Please design the plate that a welding robot stands on. The datum is the robot's vertical axis, on the plate's top face.

The robot's foot is held by four M16 screws on a 300 mm square round the axis; they reach 18 mm below the foot. Two 10 × 28 mm dowels at (168, 100) and (−168, −100) must put the robot back in its place, and the foot has 12 mm deep seats for them. The foot covers ±190 mm in x, and from −347 to 186 mm in y.

The plate is held to a concrete floor by M20 anchors, which must be reachable beside the foot. The site also needs two M12 threads, for an earth lead and a cable clip. The overturning moment is 2,340 N m in any direction, and the twist 1,225 N m. Stay within 1 m square and 110 kg. It stands in workshop dirt. 300 a year.

The screws set the thickness. They come from above and can have no nuts under a plate that lies on concrete, so the plate itself is tapped. A 19.05 mm plate gives the M16 screws their full 18 mm, a little over one diameter; 12 mm would give only 12.

At 820 × 790 mm it weighs about 96 kg. Six 22 mm anchor holes stand in two rows 720 mm apart, well outside the foot. The worst case is tipping over a corner, where one anchor may pull alone across the diagonal of √(0.72² + 0.64²) = 0.963 m: it takes at most 2,340 / 0.963 = 2,430 N, which is little.

S235 is enough, and laser cutting gives the outline and the anchor holes in one go. The M16 and M12 threads and the two dowel holes follow; the dowel holes are reamed through for a press fit, so that about 9 mm of each pin stands up into the foot. The corners are rounded to 15 mm, and the plate is painted, but for a 30 mm circle round the earth lead's thread: it stays bare, as paint would insulate the lead. The robot's axis lies 63 and 30 mm off the plate's middle.

CAD program (OpenSCAD, mm):

```openscad
// Floor plate. z = 0 is its underside; the brief's datum, on the top face, lies at z = 19.05.

$fn = 96;

plate_t = 19.05;
plate_size = [820, 790];
plate_corner = 15;
plate_middle = [63, 30];
anchor_d = 22;
anchor_pitch = [720, 320];
spare_d = 12;
spare_holes = [[316, -288], [-204, -187]];  // M12, for the site's earth lead and a cable clip
// they put the robot back where it stood: both are pressed into round holes here, and its foot has a hole for the first and a slot for the second
foot_dowel_d = 10;
foot_dowel_at = [[168, 100], [-168, -100]];
foot_bolt_d = 16;
foot_bolt_pitch = 300;

function corners(size) =
    [for (k = [[-1, -1], [1, -1], [1, 1], [-1, 1]]) [k.x * size.x / 2, k.y * size.y / 2]];

// A rectangle about the origin, with its corners rounded.
module oblong(size, radius) {
    offset(r = radius) offset(delta = -radius) square(size, center = true);
}

module holes(spots, d) {
    for (p = spots) translate(p) circle(d = d);
}

module plate_blank() {
    translate(plate_middle) difference() {
        oblong(plate_size, plate_corner);
        holes([for (i = [-0.5, 0.5], j = [-1, 0, 1]) [i * anchor_pitch.x, j * anchor_pitch.y]], anchor_d);
    }
}

linear_extrude(plate_t) difference() {
    plate_blank();
    holes(corners([foot_bolt_pitch, foot_bolt_pitch]), foot_bolt_d);
    holes(spare_holes, spare_d);
    holes(foot_dowel_at, foot_dowel_d);
}
```
